The detachable right wing of a hand-launched flying wing. x aft from the nose, y right, z up, in mm.

- Body: root face at y 106, x 380 to 612, mid-height z 43.
- Spar: 8 mm tube, axis x 432, z 43, y 102 to 280. It slides over a 6 mm joining tube, which runs through the fuselage and reaches y 200.
- Locking tab: 20 x 3, centred on x 525, underside z 43, reaching in to y 140.
- Elevon: hinge from (558, 137, 39.6), swept 24° forward to y 369; ±25°. Its hinge film is glued on underneath and reaches 11 ahead.
- Servo: 22.8 x 12.2 x 22.7, ears 32.3 overall; shaft parallel to the hinge, 72 ahead of it and 2.4 above; ears 86.5 along from the hinge's inner end; arm 15 outboard of them, pointing down. It must be replaceable.
- Its lead runs to a plug at the root, x 450, z 41.
- Mark the balance station, x 393, so that fingers find it from below.
- Lift up to 31 N, centred at y 240. Area at least 0.045 m². Tip within y 475.
- 10,000 a year.

I mould the panel in expanded polypropylene and let the spar take the bending. The chord falls from 232 mm at the root to 126 at y 370, and a rounded tip ends at y 422.5, turned down by about 12 mm. That gives 0.052 m².

At the root the section is 21.7 mm thick. Where the servo lies, 4 to 6 mm of foam remains above its pocket, so the upper skin stays whole.

Spar channel, servo pocket, lead groove and plug pocket all open downward, which lets one mould half form them and leaves the servo within reach. The channel's round top sets the spar's height. The tab's slot runs in from the root face.

The elevon's cut-out has walls that draft toward the top. Under the hinge is a flat land for a glued hinge film. The trailing edge is 3.5 mm thick so that the beads fill it. A small round bump underneath marks station 393.

The model, in CadQuery:

```python
"""Right wing."""

import math
import cadquery as cq

SPAN = 845
SEAM = 43  # height of the root's chord, of the spar's axis and of the locking tab's underside
DRAFT, LEAST_DRAFT = 2, 1
SHUT_DRAFT = 3  # of walls that run out of a piece, where the mould's halves shut on each other
GLUE = 0.05
PLY = 3
ROOT_Y = 106  # the wing's root joint
ROOT_LE, ROOT_TE = 380, 612
WING_ROOT = (ROOT_Y, ROOT_LE, ROOT_TE, SEAM, 13.7, 8)
WING_OUTER = (370, 358, 484, 41.5, 5.6, 5.6)
WING_TIP = [WING_OUTER, (381, 357, 479, 41.4, 5.2, 5.3), (387, 360, 476, 41.2, 4.8, 4.9), (393, 366, 473.5, 40.9, 4.3, 4.3), (400, 376.5, 470, 40, 3.6, 3.5),
            (408, 389.5, 467, 37.8, 3.1, 3), (415, 403.5, 465, 34.5, 2.7, 2.6), (420, 415, 464, 31.3, 2.4, 2.4), (SPAN / 2, 423, 464, 29.5, 2.3, 2.3)]
TRAILING = 3.5  # thickness of trailing edges, which the beads must fill
ELEVON_Y, ELEVON_GAP = (137, 369), 2
HINGE_X, HINGE_SWEEP, HINGE_Z = 558, 24, 39.6  # the hinge line at the elevon's inner end
HINGE_GAP = 2
STRIP_AFT = (-11, 14)
BALANCE_AT, BALANCE_D = (393, 114, 40.5), 8  # the ball whose cap marks the centre of gravity under the wing
TUBE_X = 432
SPAR_D = 8
SPAR_Y = (102, 280)
LOCK_X = 525
TAB_W = 20
TAB_Y = (28.5, 140)
LEAD_X, LEAD_Z, LEAD_GROOVE = 450, 41, 4
PLUG_POCKET = (16, 24)  # under the wing's root, for the plug and the lead's slack
HORN_ALONG = 104
SERVO_AFT, SERVO_UP = -72, 2.4
ROD_BEND = 2.2
ROD_CROSS = 2
SERVO_L, SERVO_W, SERVO_TOP, SERVO_BOTTOM, SERVO_AXIS = 22.8, 12.2, 6.8, 15.9, 6.1
SERVO_EARS = 32.3
SERVO_EAR_T = 2.5
ARM_T = 1.5
ARM_TOP = 15


def sin(angle):
    return math.sin(math.radians(angle))


def cos(angle):
    return math.cos(math.radians(angle))


def tan(angle):
    return math.tan(math.radians(angle))


def faired(rows, x):
    """The row at x, on fair curves that pass through the given rows and never overshoot them."""
    k = min(max(sum(row[0] <= x for row in rows) - 1, 0), len(rows) - 2)
    step = rows[k + 1][0] - rows[k][0]
    t = (x - rows[k][0]) / step

    def slope(i, column):
        near = [(b[column] - a[column], b[0] - a[0]) for a, b in zip(rows[max(i - 1, 0):], rows[max(i - 1, 0) + 1:i + 2])]
        (rise_a, run_a), (rise_b, run_b) = near[0], near[-1]
        if rise_a * rise_b <= 0:
            return 0
        return 3 * (run_a + run_b) / ((run_a + 2 * run_b) * run_a / rise_a + (2 * run_a + run_b) * run_b / rise_b)

    return (x, *((1 + 2 * t) * (1 - t) ** 2 * rows[k][c] + t * (1 - t) ** 2 * step * slope(k, c)
                 + t * t * (3 - 2 * t) * rows[k + 1][c] + t * t * (t - 1) * step * slope(k + 1, c) for c in range(1, len(rows[0]))))


def between(a, b, x):
    """The row at x on the straight line through rows a and b."""
    return tuple(u + (v - u) * (x - a[0]) / (b[0] - a[0]) for u, v in zip(a, b))


def rectangle(x0, x1, y0, y1):
    return [(x0, y0), (x1, y0), (x1, y1), (x0, y1)]


def drafted(points, z0, z1, draft=DRAFT, grow=0, radius=0):
    """An outline at z0, its corners rounded by radius or grown by grow, and drawn up to z1; it narrows on its way by draft."""
    outline = cq.Wire.makePolygon([cq.Vector(x, y, z0) for x, y in points], close=True)
    if radius:
        outline = outline.fillet2D(radius, outline.Vertices())
    if grow:
        outline = outline.offset2D(grow, "intersection")[0]
    return cq.Workplane("XY", origin=(0, 0, z0)).newObject([outline]).toPending().extrude(z1 - z0, taper=draft)


def aerofoil(row):
    """A section across y with a NACA four-digit thickness and a blunt trailing edge."""
    y, front, rear, z, above, below = row
    points = []
    for k in range(-14, 15):
        s = (abs(k) / 14) ** 2
        full = 10 * (0.2969 * math.sqrt(s) - 0.126 * s - 0.3516 * s ** 2 + 0.2843 * s ** 3 - 0.1036 * s ** 4)
        high = ((above if k > 0 else below) - 0.09 * TRAILING / 2) * full + s * s * TRAILING / 2
        points.append(cq.Vector(front + s * (rear - front), y, z + math.copysign(high, k)))
    return cq.Wire.assembleEdges([cq.Edge.makeSpline(points, parameters=list(range(29))), cq.Edge.makeLine(points[-1], points[0])])


ARM_ALONG = HORN_ALONG - ROD_BEND - ROD_CROSS / 2
SERVO_ALONG = ARM_ALONG - ARM_TOP + ARM_T / 2  # the servo's ears


def at_hinge(part):
    """Places a part drawn with x aft of the right hinge line and y along it."""
    return part.rotate((0, 0, 0), (0, 0, 1), HINGE_SWEEP).translate((HINGE_X, ELEVON_Y[0], HINGE_Z))


def hinge_x(y, aft=0):
    return HINGE_X - (y - ELEVON_Y[0]) * tan(HINGE_SWEEP) + aft / cos(HINGE_SWEEP)


def wing_row(y):
    return between(WING_ROOT, WING_OUTER, y)


def wing_panel():
    return cq.Workplane(obj=cq.Solid.makeLoft([aerofoil(wing_row(ROOT_Y - 2)), aerofoil(wing_row(WING_OUTER[0]))], True))


def wing_tip():
    spans = [WING_OUTER[0] + (SPAN / 2 - WING_OUTER[0]) * k / 14 for k in range(15)]
    return cq.Workplane(obj=cq.Solid.makeLoft([aerofoil(faired(WING_TIP, y)) for y in spans]))


def elevon_bounds(aft, lean, inset, end_lean):
    """A block over the elevon's plan. The cut-out gives it negative values: its front wall then stands ahead of the hinge and leans forward as it rises, and its ends lean outward."""
    def level(up):
        y0, y1 = ELEVON_Y[0] + inset + up * tan(end_lean), ELEVON_Y[1] - inset - up * tan(end_lean)
        front, rear = aft + up * tan(lean), 50 + up * tan(SHUT_DRAFT)
        corners = ((y0, front), (y0, rear), (y1, rear), (y1, front))
        return cq.Wire.makePolygon([cq.Vector(hinge_x(y, a), y, HINGE_Z + up) for y, a in corners], close=True)
    return cq.Workplane(obj=cq.Solid.makeLoft([level(-3), level(15)], True))


def hinge_land():
    """The flat under the hinge that the strip is glued to."""
    front, rear = STRIP_AFT[0] - 0.5, STRIP_AFT[1] + 0.5
    corners = [(hinge_x(y, a), y) for y, a in ((ELEVON_Y[0] - 1.5, front), (ELEVON_Y[0] - 1.5, rear), (ELEVON_Y[1] + 0.5, rear), (ELEVON_Y[1] + 0.5, front))]
    return drafted(corners, HINGE_Z - 4, HINGE_Z, SHUT_DRAFT)


def wing_body():
    lean = 20 * tan(LEAST_DRAFT)
    root = [(ROOT_Y - 10, SEAM - 20), (ROOT_Y + lean, SEAM - 20), (ROOT_Y, SEAM), (ROOT_Y + lean, SEAM + 20), (ROOT_Y - 10, SEAM + 20)]
    return (
        wing_panel()
        .union(wing_tip())
        .union(cq.Workplane("XY", origin=BALANCE_AT).sphere(BALANCE_D / 2))
        .cut(cq.Workplane("YZ", origin=(ROOT_LE - 10, 0, 0)).polyline(root).close().extrude(ROOT_TE - ROOT_LE + 20))
    )


def wing_upper_side():
    return [elevon_bounds(-HINGE_GAP / 2, -DRAFT, -ELEVON_GAP / 4, -SHUT_DRAFT)]


def wing_under_side():
    """Hinge land, spar channel, servo pocket, and the groove and pocket for the servo's lead and plug."""
    low, top = -8, SERVO_UP + SERVO_W / 2
    front, rear = SERVO_AFT - SERVO_AXIS, SERVO_AFT - SERVO_AXIS + SERVO_L
    ear = (SERVO_EARS - SERVO_L) / 2
    y0, y1, y2, y3 = SERVO_ALONG - SERVO_BOTTOM, SERVO_ALONG + SERVO_EAR_T, SERVO_ALONG + SERVO_TOP, SERVO_ALONG + ARM_TOP + 2
    pocket = [(front, y0), (rear, y0), (rear, SERVO_ALONG), (rear + ear, SERVO_ALONG), (rear + ear, y1), (rear, y1), (rear, y2), (SERVO_AFT + 10, y2), (SERVO_AFT + 10, y3),
              (front - 1.5, y3), (front - 1.5, y1), (front - ear, y1), (front - ear, SERVO_ALONG), (front, SERVO_ALONG)]
    return [hinge_land(), spar_channel(),
            at_hinge(drafted(pocket, low, top, LEAST_DRAFT, grow=0.3)),
            at_hinge(drafted(rectangle(front - 13, front + 1, y0 - 4, y0 + 7), low, SERVO_UP + 2.5, radius=2)),
            drafted(rectangle(LEAD_X - LEAD_GROOVE / 2, LEAD_X + LEAD_GROOVE / 2, ROOT_Y - 2, 168), HINGE_Z + low, LEAD_Z + 1.5, grow=0.3),
            drafted(rectangle(LEAD_X - PLUG_POCKET[0] / 2, LEAD_X + PLUG_POCKET[0] / 2, ROOT_Y - 5, ROOT_Y + PLUG_POCKET[1]), HINGE_Z + low, LEAD_Z + 3, radius=3)]


def spar_channel():
    """Open to the underside; its round top sets the spar in line with the joining tube."""
    radius, deep = SPAR_D / 2 + GLUE, 12
    shoulder = (radius * cos(LEAST_DRAFT), radius * sin(LEAST_DRAFT))
    mouth = (shoulder[0] + deep * tan(LEAST_DRAFT), shoulder[1] - deep)
    channel = (
        cq.Workplane("XZ", origin=(TUBE_X, SPAR_Y[0], SEAM))
        .moveTo(*shoulder)
        .lineTo(*mouth)
        .lineTo(-mouth[0], mouth[1])
        .lineTo(-shoulder[0], shoulder[1])
        .threePointArc((0, radius), shoulder)
        .close()
        .extrude(SPAR_Y[0] - SPAR_Y[1] - 2)
    )
    low, high = -deep - 1, radius + 1
    end = SPAR_Y[1] + 0.5
    side = [(SPAR_Y[0] - 1, low), (end - low * tan(DRAFT), low), (end - high * tan(DRAFT), high), (SPAR_Y[0] - 1, high)]
    return channel.intersect(cq.Workplane("YZ", origin=(TUBE_X, 0, SEAM)).polyline(side).close().extrude(SPAR_D, both=True))


def tab_slot(mouth=ROOT_Y - 1):
    """The slot in the root face that the locking tab is glued into."""
    end = TAB_Y[1] + GLUE
    play = GLUE + (end - mouth) * tan(0.6)
    return (
        cq.Workplane("XZ", origin=(LOCK_X, end, SEAM + PLY / 2))
        .rect(TAB_W + 2 * GLUE, PLY + 2 * GLUE)
        .workplane(offset=end - mouth)
        .rect(TAB_W + 2 * play, PLY + 2 * play)
        .loft(ruled=True)
    )


def make_right_wing():
    wing = wing_body()
    for room in (*wing_upper_side(), *wing_under_side(), tab_slot()):
        wing = wing.cut(room)
    return wing


result = make_right_wing()
```
